- Purpose: carry an encoder's magnet on the end of a motor shaft, turning at 3,000 rpm in both directions.
- Magnet: a disc 6 mm across and 2.5 mm thick, magnetised across its diameter and bonded in.
- Shaft: steel, with a flat end face (the datum) and an M5 thread on its axis, 9 mm deep.
- Angle chip: on the axis, its face 5 mm from the datum. It wants about 1 mm of air to the magnet.
- A steel cup, fitted before the holder, surrounds it. The cup's floor, with a 16 mm hole, lies from 0.6 to 1.4 mm off the datum; its rim, 54 mm across inside, reaches 6.6 mm.
- The magnet must run true to the shaft, and its field must not leak away into the steel behind it.
- It is fitted from outside with a common spanner.
- Up to 100 °C, dry; 10,000 a year.

Steel round the magnet would short its field, so the holder is brass. Hexagon bar, 10 mm across flats, brings its own spanner faces; turning makes the rest. Across corners it measures 11.5 mm, which leaves 2.2 mm to the cup's hole. The cup's rim stands 2.6 mm beyond the head and bars a flat open-ended spanner, so a 10 mm socket spanner goes on from the end.

The head is 4 mm long, so the magnet's face stands 1 mm from the chip. The pocket is 2.5 mm deep, flush with the magnet, and leaves 1.5 mm of brass between it and the shaft. At 6.05 mm it holds the magnet central and leaves a film for the adhesive.

The M5 stud is 7 mm long, clear of the thread's end. A relief 3.8 mm across and 1.5 mm long lies next to the head. The thread therefore ends before the shoulder, and the flat face seats fully on the shaft; that seat keeps the holder square. The pocket is cut true to the thread. Thread locker on the stud keeps it from working loose as the motor reverses: a holder that turned on the shaft would give the drive a false angle.

The model, in CadQuery:

```python
"""Magnet holder. From hexagon bar; the stud points up from the face that meets the shaft's end."""

import math

import cadquery as cq

END_THREAD = (5, 9)
HOLDER_AF, HOLDER_H, HOLDER_STUD, HOLDER_RELIEF = 10, 4, 7, (3.8, 1.5)
SENSE_MAGNET = (6, 2.5)
SENSE_POCKET = 6.05


def half_section(*points):
    """A profile of (radius, height) points, to revolve about z."""
    return cq.Workplane("XZ").polyline(points).close()


neck, relief = HOLDER_RELIEF
stud = END_THREAD[0] / 2

threaded_stud = half_section(
    (0, HOLDER_STUD),
    (stud - 0.5, HOLDER_STUD),
    (stud, HOLDER_STUD - 0.5),
    (stud, relief),
    (neck / 2, relief),
    (neck / 2, 0),
    (0, 0),
).revolve(360, (0, 0, 0), (0, 1, 0))

pocket = (
    cq.Workplane("XY", origin=(0, 0, -HOLDER_H))
    .circle(SENSE_POCKET / 2)
    .extrude(SENSE_MAGNET[1])
)

holder = (
    cq.Workplane("XY")
    .polygon(6, HOLDER_AF / math.cos(math.pi / 6))
    .extrude(-HOLDER_H)
    .union(threaded_stud)
    .cut(pocket)
)

result = holder
```
